- Carries one driven front wheel of a walking trainer under its frame rail. The wheel's axle sticks out on one side only.
- Datum: the axle's height and the rail's middle plane.
- Rail: 50 wide, underside 118 above the axle, with four 6.6 holes at ±10 across and ±32 along.
- Wheel: 200 diameter; the tyre reaches from 28 inboard to 24 outboard.
- Axle: shoulder 38 outboard, then 18 of 14 diameter with flats 10 apart; its nut is 7 thick.
- A plastic cover snaps into two 12 mm holes: one 60 above and 30 beside the axle, one 25 below it.
- Two cable clips with M4 screws, 45 and 72 above the axle, on the wheel's side.
- Load: 1,200 N upward at the tyre, 30 N m about the axle.
- Indoors, wiped with disinfectant. 80 a year.

The axle offers one end, so a fork is out and a single plate must take the wheel's offset. The tyre's middle lies 44 mm from the plate's middle: 1,200 N × 44 = 53 N m of bending, all the way up to the rail.

I choose 8 mm S235, laser-cut and bent once with a 10 mm inner radius. At the axle hole about 86 mm of width remains: 86 × 8² / 6 = 917 mm³, so 58 MPa against 235. The plate is 104 wide at the rail, where the four screws sit, and narrows to a rounded tip 42 below the axle, which stays 58 above the floor.

The axle hole has flats 10.3 apart, so the plate itself takes the wheel's torque. The horizontal leg covers the rail's full 50 mm. The small M4 holes are drilled and tapped after bending; powder coat stands up to wiping.

The part in CadQuery (millimetres):

```python
"""Wheel bracket. Origin: the rail's inboard bottom edge, straight above the axle.
X points outboard, Y down and Z along the rail: the rail's middle plane is at X = 25, and the axle at Y = 118."""

import cadquery as cq

RAIL = 50
RAIL_Z = 243
WHEEL_D = 200
AXLE_D = 14
AXLE_FLATS = 10
BRACKET_T, BRACKET_BEND, BRACKET_W, BRACKET_X, BRACKET_TIP = 8, 10, 104, 38, 42
BRACKET_SCREWS = [(x, y) for x in (-10, 10) for y in (-32, 32)]
WHEEL_COVER_PEGS = [(-30, 60), (0, -25)]
WHEEL_COVER_HOLE = 12
WHEEL_CLIP_ZS = (45, 72)
PX = (1, 0, 0)
PZ = (0, 0, 1)
CLEAR = {3: 3.4, 4: 4.5, 5: 5.5, 6: 6.6, 8: 9, 10: 11}  # clearance holes

RAIL_LOW = RAIL_Z - RAIL / 2
BRACKET_TOP = RAIL_LOW - WHEEL_D / 2  # above the axle


def bracket_strip():
    """Sheet of one width, bent down from the rail to the tip."""
    outer = RAIL / 2 + BRACKET_X + BRACKET_T
    inner = outer - BRACKET_T
    bend_x = inner - BRACKET_BEND
    bend_y = BRACKET_T + BRACKET_BEND
    tip = BRACKET_TOP + BRACKET_TIP
    return (
        cq.Workplane("XY")
        .lineTo(bend_x, 0)
        .tangentArcPoint((outer, bend_y), relative=False)
        .lineTo(outer, tip)
        .lineTo(inner, tip)
        .lineTo(inner, bend_y)
        .tangentArcPoint((bend_x, BRACKET_T), relative=False)
        .lineTo(0, BRACKET_T)
        .close()
        .extrude(BRACKET_W / 2, both=True)
    )


def bracket_outline(depth):
    """The wheel bracket's side, about the axle: it narrows to a round tip."""
    half, r = BRACKET_W / 2, BRACKET_TIP
    return (
        cq.Workplane(cq.Plane(origin=(0, BRACKET_TOP, 0), xDir=PZ, normal=PX))
        .polyline([(-half, BRACKET_TOP), (-half, 40), (-r - 2, -r), (r + 2, -r), (half, 40), (half, BRACKET_TOP)])
        .close()
        .extrude(depth)
        .edges("|X and >Y")
        .fillet(r - 6)
    )


def axle_section(play):
    return cq.Sketch().circle(AXLE_D / 2 + play).rect(AXLE_FLATS + 2 * play, 2 * AXLE_D, mode="i")


def make_wheel_bracket():
    outer = RAIL / 2 + BRACKET_X + BRACKET_T
    rail_face = cq.Workplane("XZ", origin=(RAIL / 2, 0, 0))
    wheel_face = cq.Workplane(cq.Plane(origin=(outer, BRACKET_TOP, 0), xDir=PZ, normal=PX))
    return (
        bracket_strip()
        .intersect(bracket_outline(outer + 1))
        .copyWorkplane(wheel_face)
        .placeSketch(axle_section(0.15))
        .cutBlind(-BRACKET_T)
        .copyWorkplane(rail_face)
        .pushPoints(BRACKET_SCREWS)
        .hole(CLEAR[6], BRACKET_T)
        .copyWorkplane(wheel_face)
        .pushPoints(WHEEL_COVER_PEGS)
        .hole(WHEEL_COVER_HOLE, BRACKET_T)
        .copyWorkplane(wheel_face)
        .pushPoints([(0, z) for z in WHEEL_CLIP_ZS])
        .hole(4, BRACKET_T)
    )


result = make_wheel_bracket()
```
